Two SBS microplates, 127.76 x 85.48 mm with well bottoms 2.55 mm above their feet, sit side by side on this platform, which warms them to 60 °C while circling at 16 m/s². It lies inside a tray 219 x 147 mm between walls, on M3 standoffs at (±104.5, ±68.5) from its centre; a clamp post with an 18 mm collar screws into it from above at (0, -12) by an M8 x 1 stud 5.5 mm long and pulls up with 22 N. From below it takes a glued 190 x 118 mm, 22 W heater, a 4 mm sensor at (64, 2) and an M3 cable clip screw at (77, 28), and a soft seal 9 mm wide, 214 x 142 mm outside, presses on its underside. It should rise from 20 to 37 °C in 10 minutes and survive ethanol; 1,500 a year.

Even heat under 192 wells calls for aluminium. I mill the block from 6061 plate and anodise it black. At 6 mm thick it weighs about 0.47 kg, so 22 W needs 470 x 0.9 x 17 / 22 = 330 s to reach 37 °C, before losses.

It measures 217.4 x 145.4 mm, which leaves a 0.8 mm air gap to the tray. The two seats are 128.4 x 86.2 mm and 2 mm deep. Their walls take the sideways force, and a 0.5 mm chamfer guides the plate in. Their centres lie 112 mm apart, leaving 25.8 mm between them for the clamp.

A plate on a flat floor would have 2.55 mm of air under its wells. A 1.7 mm pad inside each skirt cuts that to about 0.85 mm, a third of the thermal resistance.

The corner screws are sunk 3.2 mm. Sensor and clip holes are blind and lie under a pad, where the metal is 5.7 mm thick.

The model, in OpenSCAD:

```openscad
// Heated block.

$fn = 96;
eps = 0.01;

SHEET = 1.5;
M3_CLEAR = 3.4;

function corners(x, y) = [for (sy = [-1, 1], sx = [-1, 1]) [sx * x, sy * y]];
function both_sides(x, y) = [for (side = [-1, 1]) [side * x, y]];

LEADS_AT = [85, 47];  // the block's lead goes straight down through tray and chassis
CLIP_SCREW = 8;
CLIP_THREAD = 4.2;
HEAD_D = 6;  // counterbores for M3 cap screws
HEAD_DEPTH = 3.2;
TRAY = [222, 150];
BLOCK_T = 6;
BLOCK_R = 2;
BLOCK_CHAMFER = 0.8;
BLOCK_GAP = 0.8;
BLOCK = [for (size = TRAY) size - 2 * (SHEET + BLOCK_GAP)];
CORNER_SCREWS = corners(104.5, 68.5);
NEST = [86.2, 128.4];  // SBS nest
NEST_R = 2.2;
NEST_DEPTH = 2;
NESTS = both_sides(56, 0);
LEAD_IN = 0.5;
PAD = [74, 110];  // inside the skirt, close under the wells
PAD_R = 3;
PAD_H = 1.7;
SENSOR_AT = [64, 2];
SENSOR_D = 4;
SENSOR_DEPTH = 2.5;
BLOCK_CLIP = [LEADS_AT[0], LEADS_AT[1] - 19];  // it takes the orbit's pull off the leads
CLAMP_AT = [0, -12];
POST_THREAD = 8;

module rounded_rect(size, r) {
    offset(r = r)
        square([size[0] - 2 * r, size[1] - 2 * r], center = true);
}

module plate() {
    hull() {
        linear_extrude(BLOCK_T - BLOCK_CHAMFER)
            rounded_rect(BLOCK, BLOCK_R);
        linear_extrude(BLOCK_T)
            rounded_rect([for (size = BLOCK) size - 2 * BLOCK_CHAMFER], BLOCK_R - BLOCK_CHAMFER);
    }
}

// Pocket with its lead-in, from the nest's floor up
module nest() {
    linear_extrude(NEST_DEPTH + eps)
        rounded_rect(NEST, NEST_R);
    hull() {
        translate([0, 0, NEST_DEPTH - LEAD_IN])
            linear_extrude(eps)
                rounded_rect(NEST, NEST_R);
        translate([0, 0, NEST_DEPTH])
            linear_extrude(eps)
                rounded_rect([for (size = NEST) size + 2 * LEAD_IN], NEST_R + LEAD_IN);
    }
}

module pad() {
    translate([0, 0, -eps])
        linear_extrude(PAD_H + eps)
            rounded_rect(PAD, PAD_R);
}

module counterbore_hole() {
    translate([0, 0, -eps])
        cylinder(d = M3_CLEAR, h = BLOCK_T + 2 * eps);
    translate([0, 0, BLOCK_T - HEAD_DEPTH])
        cylinder(d = HEAD_D, h = HEAD_DEPTH + eps);
}

module block() {
    difference() {
        union() {
            difference() {
                plate();
                for (p = NESTS)
                    translate([p[0], p[1], BLOCK_T - NEST_DEPTH])
                        nest();
            }
            for (p = NESTS)
                translate([p[0], p[1], BLOCK_T - NEST_DEPTH])
                    pad();
        }
        for (p = CORNER_SCREWS)
            translate(p)
                counterbore_hole();
        translate([CLAMP_AT[0], CLAMP_AT[1], -eps])
            cylinder(d = POST_THREAD, h = BLOCK_T + 2 * eps);  // M8 x 1
        translate([SENSOR_AT[0], SENSOR_AT[1], -eps])
            cylinder(d = SENSOR_D, h = SENSOR_DEPTH + eps);
        translate([BLOCK_CLIP[0] - CLIP_SCREW, BLOCK_CLIP[1], -eps])
            cylinder(r = 1.5, h = CLIP_THREAD + eps);  // M3
    }
}

block();
```
